Two fingers pull this narrow lever on a liftgate handle to release the rear window through a cable. Measure from the lever's centreline on the show face: x lengthwise, y down, z into the door.

- Turns on a 5 mm rod along x at y -68, z 12.5.
- Housing slots at x -21 to -6 and 6 to 22.5, floor z 12, end y -8.5. They join between y -31 and -8.5. The floors at y -43 to -39 stop it after 35°.
- Bay for the grip: x -28 to 32, from y -38.5 down.
- One bumper, x -19.8 to -7.3, underside z 21.4 at y -9.7 to z 22.5 at y -2.5.
- A spring 13.7 mm long sits on the rod between x -7.1 and 6.6. Its 1.8 mm hook points to +x, 32.5 mm from the rod at 54° from y towards z.
- Cable at x 15.5, z 32.5: 5 mm nipple, 1.5 mm wire, 11 mm draw, 100 N.
- 150 N at the lip on the stops; 30 g slams; 40,000 a year.

Two arms at x ±12.5 leave 14 mm between them, just enough for the spring. Each is 11 mm wide and rises over the housing's edge as a goose-neck, with a flat underside that lands on the slot's floor.

I die-cast it in A380 to keep it light in a slam, and core the arms from outside to 1.5 mm walls. A web joins them up to z 42, standing where the two slots run together; it is 3 mm thick at the plate and its draft thins it to 1.6 mm at the top.

Only the left arm has a heel, since there is only one bumper. Leaving it off the right arm clears about 37 mm behind the lip, from the left arm to the plate's end, for two fingers.

The cable fork is part of the right arm. At 22.5 mm from the rod it moves the nipple 12.8 mm in 35°, and its wire slit faces the other arm. The rod bores are drilled 5.3 mm and the hook holes 2.8 mm. The finish is satin chrome.

CAD program (FreeCAD, mm):

```python
"""Glass lever."""

import FreeCAD as App
import Part
from FreeCAD import Vector
from math import asin, atan2, cos, degrees, hypot, radians, sin, sqrt, tan

WALL = 2.5
DRAFT = 1
CORNER = 1
ROOT_R = 0.5
PLAY = 0.15
SHELL = 3  # the housing's wall over the bay
TALL = 50  # higher than any piece
SLOPE = tan(radians(DRAFT))
PIVOT_Y, PIVOT_Z = PIVOT = -68, 12.5
BORE, HUB_R = 5.3, 5.5
SWING = 35
SILL_Z = 12
FRONT = -54.5
BACK = 56.5
EDGE_R = 1.2
RIM_INSET = 10.2
RIM_Y = FRONT + RIM_INSET
CREST_Y = 28
CREST_Z = 30
ROOF_R = 240
BLOCK_FRONT = -87
BLOCK_WALL_Y = -78.5
LEVER_ARMS = (-12.5, 12.5)
LEVER_SPAN = (-26.5, 30.5)
PLATE_FRONT, PLATE_LIP, PLATE_T, PLATE_R, LIP_Z = -37.6, -1, 3, 1.4, 7.5
ARM_W, ARM_Z, ARM_R, KNEE_Y, ARM_BACK = 11, 47.5, 2.3, -45.5, -29.5
INSTEP_Y, HEEL_Y, TOE, NECK_R = -18.5, -2.8, 1, 3.3
ARM_WALL = 1.5
POCKET_R, CORE_REACH = 1.3, 26
MOUTH_X = LEVER_ARMS[1] + CORE_REACH
ARM_HOLE_Y, ARM_HOLE_D, ARM_HOLE_DEPTH = -35, 5.5, 5
LEVER_WEB, LEVER_WEB_Z = (*LEVER_ARMS, -30.5, -27.5), 42
FORK_OFFSET, FORK_W, FORK_R, FORK_REACH, FORK_ANGLE, STEM_X, CHEEK_DROP = 3, 12.2, 5.5, 22.5, 88, 1.5, 6
NIPPLE_BORE, CABLE_SLOT = 5.3, 2.4  # for a 5 mm barrel nipple on a 1.5 mm cable
SPRING_WIRE = 1.8
HOOK_REACH = 32.5
HOOK_ANGLE = 54
HOOK_PLAY = 1
CUSHION_T = 2.5


def polar(reach, angle, start=(0, 0)):
    return start[0] + reach * cos(radians(angle)), start[1] + reach * sin(radians(angle))


def heading(start, end):
    return degrees(atan2(end[1] - start[1], end[0] - start[0]))


def tangent(point, above):
    """The direction, in y and z, of the line through point that passes so far above the rod's axis."""
    dy, dz = point[0] - PIVOT_Y, point[1] - PIVOT_Z
    return degrees(atan2(dz, dy) - asin(above / hypot(dy, dz)))


def roof(y, under=0):
    """A point on the back of the housing's wall over the bay, or so far under it."""
    return y, CREST_Z - ROOF_R + sqrt((ROOF_R - under) ** 2 - (y - CREST_Y) ** 2)


def aside(y, z):
    """A point of an outline seen from the side, clear of the lever."""
    return Vector(-TALL, y, z)


def lines(*points):
    return Part.makePolygon([aside(*point) for point in points])


def arc(start, middle, end):
    return Part.Arc(aside(*start), aside(*middle), aside(*end)).toShape()


def across(outline):
    """Extrudes an outline seen from the side across the whole lever."""
    return Part.Face(outline).extrude(Vector(2 * TALL, 0, 0))


def drafted(spine, r, run):
    """A drafted solid along run that starts with the outline at r around the spine."""
    start = spine.makeOffset2D(r)
    end = spine.makeOffset2D(r - run.Length * SLOPE).translated(run)
    return Part.makeLoft([start, end], True, True)


def slab(x0, x1, y0, y1, z, height, r=CORNER):
    """A drafted slab on a rounded rectangle at z."""
    corners = [(x0 + r, y0 + r), (x1 - r, y0 + r), (x1 - r, y1 - r), (x0 + r, y1 - r), (x0 + r, y0 + r)]
    spine = Part.makePolygon([Vector(x, y, z) for x, y in corners])
    return drafted(spine, r, Vector(0, 0, height))


def round_end(solid, direction, r):
    """Fillets the edges of the face that lies farthest in this direction."""
    end = max(solid.Faces, key=lambda face: face.CenterOfMass.dot(direction))
    return solid.makeFillet(r, end.Edges)


def edges_within(shape, box):
    return [edge for edge in shape.Edges if box.isInside(edge.CenterOfMass)]


HOOK, FORK, CHIN = polar(HOOK_REACH, HOOK_ANGLE, PIVOT), polar(FORK_REACH, FORK_ANGLE, PIVOT), polar(HUB_R, SWING - 90, PIVOT)
HOOK_EYE = polar(HOOK_PLAY / 2, HOOK_ANGLE - 90, HOOK)  # the wire bears on the side that it lifts
LANDING = polar(RIM_Y - CORNER - PIVOT_Y, SWING, polar(PIVOT_Z - SILL_Z, SWING - 90, PIVOT))
RISE = tan(radians(SWING))
NECK_Z = (LANDING[1] + (PLATE_FRONT + PLATE_T * SLOPE - LANDING[0]) * RISE) / (1 + SLOPE * RISE)
NECK = (PLATE_FRONT - (NECK_Z - PLATE_T) * SLOPE, NECK_Z)

# Centre and diameter of what is drilled through the arms: for the spring's hook, the rod and the cable's nipple.
ARM_BORES = [(HOOK_EYE, SPRING_WIRE + HOOK_PLAY), (PIVOT, BORE), (FORK, NIPPLE_BORE)]


def arm_side(x, sole=PLATE_T):
    """A goose-neck from hub to plate. Its underside lands flat on the sill at full swing; at rest its heel lies on the bumper.
    The lever's right arm has no heel, which leaves room for two fingers."""
    knee, nape = (KNEE_Y, ARM_Z), (ARM_BACK, ARM_Z)
    brow = polar(HUB_R, tangent(knee, HUB_R) + 90, PIVOT)
    back = [roof(y, SHELL + CUSHION_T) for y in ([INSTEP_Y] if x == LEVER_ARMS[1] else [HEEL_Y, INSTEP_Y])]
    hub = arc(brow, polar(HUB_R, 180, PIVOT), CHIN)
    neck = lines(
        CHIN, LANDING, NECK, (PLATE_FRONT, sole), (back[0][0] + TOE, sole), *back, nape, knee, brow
    )
    side = across(Part.Wire([hub, *neck.Edges]))
    for r, corners in ((ARM_R, back), (NECK_R, [NECK, nape, knee])):
        for corner in corners:
            point = Vector(0, *corner)
            edge = min(side.Edges, key=lambda e: e.CenterOfMass.distanceToPoint(point))
            side = side.makeFillet(r, [edge])
    return side


def strip(x, width):
    """A drafted slab as wide as an arm or a fork."""
    return slab(x - width / 2, x + width / 2, BLOCK_FRONT, BACK, 0, TALL)


def cylinders(bores, grow=0):
    return [
        Part.makeCylinder(d / 2 + grow, 2 * TALL, aside(*centre), Vector(1, 0, 0))
        for centre, d in bores
    ]


def arm_cores(x):
    """The pockets of the arm at x, from its outer side"""
    wall = ARM_WALL
    # The spines of the pockets lie POCKET_R inside their outlines.
    inset = wall + POCKET_R
    half = wall / 2 + POCKET_R
    slant = heading(LANDING, HOOK_EYE)
    rib = across(
        lines(
            polar(half, slant - 90, LANDING),
            polar(half, slant - 90, HOOK_EYE),
            polar(half, slant + 90, HOOK_EYE),
            polar(half, slant + 90, LANDING),
            polar(half, slant - 90, LANDING),
        )
    )
    y = ARM_HOLE_Y - ARM_HOLE_D / 2 - wall + CORNER
    z = ARM_Z - ARM_HOLE_DEPTH - wall + CORNER
    hole_wall = across(
        lines((y, z), (0, z), (0, TALL), (y, TALL), (y, z)).makeOffset2D(CORNER + POCKET_R)
    )
    floor = wall + ARM_Z * SLOPE
    depth = Vector(CORE_REACH + ARM_W / 2 - floor, 0, 0)

    side = min(arm_side(x, PLATE_T - wall).Faces, key=lambda face: face.CenterOfMass.x)
    room = Part.Face(side.OuterWire.makeOffset2D(-inset)).translated(Vector(TALL - MOUTH_X, 0, 0))
    room = room.cut([rib, hole_wall, *cylinders(ARM_BORES, inset)])
    cores = [
        round_end(drafted(pocket.OuterWire, POCKET_R, depth), depth, ROOT_R)
        for pocket in room.Faces
    ]
    return [core.mirror(Vector(0, 0, 0), Vector(1, 0, 0)) for core in cores] if x > 0 else cores


def fork_relief(x):
    """The room under the inner cheek of the fork at x."""
    relief = slab(
        x - FORK_W, x + STEM_X, PIVOT_Z + WALL, FORK[1] - CHEEK_DROP, 0, BLOCK_WALL_Y - FRONT, r=ROOT_R
    )
    return relief.rotated(Vector(0, 0, 0), Vector(1, 0, 0), 90).translated(Vector(0, BLOCK_WALL_Y, 0))


def fork(x):
    """Two cheeks for the cable's nipple. The wire is laid in through a slit in the inner cheek."""
    foot, top = tuple((a + b) / 2 for a, b in zip(CHIN, LANDING)), FORK[1] + FORK_R + CORNER
    shoulder = (foot[0] - ROOT_R, FORK[1] + ROOT_R)
    # where the straight underside and the sloping top leave the round ends
    under = polar(HUB_R, 2 * heading(CHIN, foot) - 90 - SWING, PIVOT)
    slant = heading(polar(FORK_R / 2, FORK_ANGLE, FORK), shoulder)
    over = polar(FORK_R, slant + degrees(asin(sin(radians(FORK_ANGLE - slant)) / 2)), FORK)
    front = polar(HUB_R, FORK_ANGLE + 90, PIVOT), polar(FORK_R, FORK_ANGLE + 90, FORK)
    side = across(
        Part.Wire(
            [
                arc(front[0], polar(HUB_R, -90, PIVOT), under),
                *lines(under, foot, shoulder, over).Edges,
                arc(over, polar(FORK_R, FORK_ANGLE, FORK), front[1]),
                *lines(front[1], front[0]).Edges,
            ]
        )
    )
    slot = slab(
        x - CABLE_SLOT / 2,
        x + CABLE_SLOT / 2,
        BLOCK_FRONT,
        FORK[0] + CABLE_SLOT - ROOT_R,
        top,
        -(FORK_R + CHEEK_DROP + 2 * CORNER),
        r=ROOT_R,
    )
    slit = slab(
        x - FORK_W, x, FORK[0] - CABLE_SLOT / 2, FORK[0] + CABLE_SLOT / 2, top, -FORK_R, r=ROOT_R
    )
    return strip(x, FORK_W).common(side).cut(fork_relief(x)).cut(slot).cut(slit)


def paddle():
    """A plate with two arms, a web between them, a finger lip and a cable fork, before it is cored."""
    x0, x1 = LEVER_SPAN
    plate = slab(x0, x1, PLATE_FRONT, PLATE_LIP, PLATE_T, -PLATE_T, r=PLATE_R)
    plate = round_end(plate, Vector(0, 0, -1), EDGE_R)

    web = slab(*LEVER_WEB, PLATE_T, LEVER_WEB_Z - PLATE_T)
    web_roots = App.BoundBox(
        LEVER_WEB[0] - PLAY, LEVER_WEB[2] - PLAY, PLATE_T - PLAY,
        LEVER_WEB[1] + PLAY, LEVER_WEB[3] + PLAY, PLATE_T + PLAY,
    )
    lip = slab(x0, x1, PLATE_LIP - PLATE_T, PLATE_LIP, PLATE_T, LIP_Z - PLATE_T, r=PLATE_R)
    lip = round_end(lip, Vector(0, 0, 1), EDGE_R)
    grip = plate.fuse(web).removeSplitter()
    grip = grip.makeFillet(ROOT_R, edges_within(grip, web_roots)).fuse(lip).removeSplitter()

    body = plate
    for x in LEVER_ARMS:
        body = body.fuse(strip(x, ARM_W).common(arm_side(x))).removeSplitter()
    arm_roots = App.BoundBox(
        x0 + WALL, PLATE_FRONT + PLAY, PLATE_T - PLAY,
        x1 - WALL, PLATE_LIP - PLAY, PLATE_T + PLAY,
    )
    body = body.makeFillet(ROOT_R, edges_within(body, arm_roots))
    return body.fuse(grip).removeSplitter().fuse(fork(LEVER_ARMS[1] + FORK_OFFSET))


def lever_casting():
    body = paddle()
    for x in LEVER_ARMS:
        body = body.cut(arm_cores(x))
    down = Vector(0, 0, -1)
    for x in LEVER_ARMS:
        arm_hole = Part.makeCone(
            ARM_HOLE_D / 2,
            ARM_HOLE_D / 2 - ARM_HOLE_DEPTH * SLOPE,
            ARM_HOLE_DEPTH,
            Vector(x, ARM_HOLE_Y, ARM_Z),
            down,
        )
        body = body.cut(round_end(arm_hole, down, ROOT_R))
    return body


casting = lever_casting()

result = casting.cut(cylinders(ARM_BORES))
Part.show(result)
```
